- Holds a data cartridge in the sliding tray of a tape drive, against the tray's rear stop, until the user pulls it out.
- Datum: front screw hole in the tray's left wall, y rearward; the wall's inner face is x 0, positive toward the cartridge. The wall is 1 mm thick.
- M2 holes at y 0 and 5.2, on the outer face, with 4.4 mm washers. A window in the wall runs from y 17.8 to 30.8 and is 9.5 high, centred on the holes.
- The cartridge's side lies at x 0 to 0.6. Its notch runs from y 22.8 to 28.4 and is 2.2 deep and 9.5 high.
- A switch pushes the cartridge out with 0.4 N.
- Pushing in or pulling out must take under 15 N.
- Outside the wall, a moving part leaves room from y −2.7 to 30.3.
- Office air, daily use, 10,000 a year.

A single leaf can be spring, hook and mounting in one. I stamp it from hard 301 stainless strip, 0.4 thick and 8 wide, so it passes the window with 0.75 to spare above and below. The bends have an inner radius of 1.6, four thicknesses, so the hard strip doesn't crack.

From the washer's edge to the nose, 19.4 mm are free, which gives about 3.4 N/mm. The nose reaches 1.84 mm past the wall. At most it is pushed back by all of that: 3 x 193,000 x 0.4 x 1.84 / (2 x 19.4²) = 570 MPa, safe for hard strip.

The lead-in slopes at 25 degrees and the back at 45. The nose pushes the cartridge to the far wall, so it normally bends 1.24 mm and presses with 4.2 N. At a friction of 0.3 that means about 5 N in and 9 N out.

In the notch, the rear edge holds the nose back by about 0.1 mm, 0.3 N. The switch's 0.4 N moves the cartridge forward by less than 0.1 mm more.

The part in CadQuery (millimetres):

```python
"""Catch. The brief's datum lies at x 6 (the wall's inner face), y 57.2 and z 25 (the front screw hole); x and y point the same way."""

from math import cos, radians, sin, tan
import cadquery as cq

T = 1
MID = 59
TRAY_IN = 53
CATCH_Y, CATCH_Z, CATCH_T, CATCH_W, CATCH_V, CATCH_LEAD, CATCH_SCREWS = 84, 25, 0.4, 8, 3.2, 25, (57.2, 62.4)


def side(points, headings, distance):
    """Mitred line beside a middle line, to its left if distance is positive."""
    before, after = headings[:1] + headings, headings + headings[-1:]
    line = []
    for (px, py), a, b in zip(points, before, after):
        middle, reach = radians((a + b) / 2), distance / cos(radians((b - a) / 2))
        line.append((px - reach * sin(middle), py + reach * cos(middle)))
    return line


x, ramp = MID - TRAY_IN - T - CATCH_T / 2, CATCH_V / tan(radians(CATCH_LEAD))
points = [(x, CATCH_SCREWS[0] - 2.5), (x, CATCH_Y - ramp), (x + CATCH_V, CATCH_Y), (x + CATCH_V - 2.5, CATCH_Y + 2.5)]
headings = [90, 90 - CATCH_LEAD, 135]
left = side(points, headings, CATCH_T / 2)
right = side(points, headings, -CATCH_T / 2)

catch = (
    cq.Workplane("XY", origin=(0, 0, CATCH_Z))
    .polyline(left + right[::-1])
    .close()
    .extrude(CATCH_W / 2, both=True)
)

# Sheet bent at each corner to the inner radius
inner = 4 * CATCH_T
for corner, r in [(right[1], inner), (left[2], inner), (left[1], inner + CATCH_T), (right[2], inner + CATCH_T)]:
    catch = catch.edges(cq.selectors.NearestToPointSelector((*corner, CATCH_Z))).fillet(r)

screws = (
    cq.Workplane("YZ", origin=(x, 0, 0))
    .pushPoints([(y, CATCH_Z) for y in CATCH_SCREWS])
    .circle(2.2 / 2)
    .extrude(CATCH_T, both=True)
)

result = catch.cut(screws)
```
